- Six of these tie the main beams of a transfer cart together and support its 10 mm deck: 240 a year.
- Position is measured from the centre line and down from the deck's underside.
- The beams' inner faces are at ±400 mm, and the beams are 200 deep.
- Conduits of 48.3 mm run along the cart. Three lie 55 down, at -345, -200 and +345; one lies 120 down, at +345. They are pushed in from one end after welding. Not every conduit reaches every member.
- Worst load: 47 kN from above at mid-span, under a load bearer 100 mm wide.
- Dry to damp indoor air; painted with the frame.

A rolled channel, UPN 160, suits this job: the conduits cross a single wall, and the 65 mm flange lies flat under the deck. Each piece is sawn to 800 mm and drilled. The program draws the section plainly, 160 x 65 with walls of 8 mm; the rolled one has a web of 7.5 mm and tapered flanges of 10.5 mm.

With 47 kN in the middle and free ends, the moment is 9.4 kN m. Over 116 cm³ that is 81 MPa, so S235 is enough.

The conduits settle the height. Two holes stand one above the other at +345, and between the flanges they leave 39 mm of web, 7.5 mm thick. Half the load gives 80 MPa of shear there. The lower hole cuts into the radius at the web's root, but stays 3 mm clear of the flange.

The holes are 50 mm, so a long conduit still slides through several members that are slightly out of line. They sit 0.85 mm high, because the conduit lies at the bottom. All four are drilled in every member, which makes one part for six places.

The part in CadQuery (millimetres):

```python
"""Cross member. x runs across the cart from its centre line, y up from the web's mid-height, which lies 80 below the deck's underside, and z along the cart.
DECK_Z and the conduits' heights count up from the floor."""

import cadquery as cq

DECK_T = 10
DECK_Z = 650
UNDER = DECK_Z - DECK_T
BEAM_W = 120
BEAM_Y = 460
BAY = BEAM_Y - BEAM_W / 2
CHANNEL_H, CHANNEL_W, CHANNEL_T = 160, 65, 8
LANE_Z = 585
LANE_HOLE = 50
CONDUIT_D = 48.3
BATTERY_LANE, MOTOR_LANES, SIGNAL_LANE = (-200, LANE_Z), [(-345, LANE_Z), (345, LANE_Z)], (345, 520)  # each conduit's middle: across from the centre line, and up from the floor
LANES = (BATTERY_LANE, *MOTOR_LANES, SIGNAL_LANE)
LANE_HOLES = [(y, z + (LANE_HOLE - CONDUIT_D) / 2) for y, z in LANES]  # a conduit lies at the bottom of its holes


def lane_holes(z):
    """The holes for the conduits in a piece whose origin lies at height z."""
    return [(y, height - z) for y, height in LANE_HOLES]


def channel(length):
    """Channel along x: its back at z = 0, its flanges toward +z."""
    inside = (
        cq.Workplane("XY")
        .box(length, CHANNEL_H - 2 * CHANNEL_T, CHANNEL_W, centered=(True, True, False))
        .translate((0, 0, CHANNEL_T))
    )
    return (
        cq.Workplane("XY")
        .box(length, CHANNEL_H, CHANNEL_W, centered=(True, True, False))
        .cut(inside)
    )


result = (
    channel(2 * BAY)
    .pushPoints(lane_holes(UNDER - CHANNEL_H / 2))
    .circle(LANE_HOLE / 2)
    .cutBlind(CHANNEL_T)
)
```
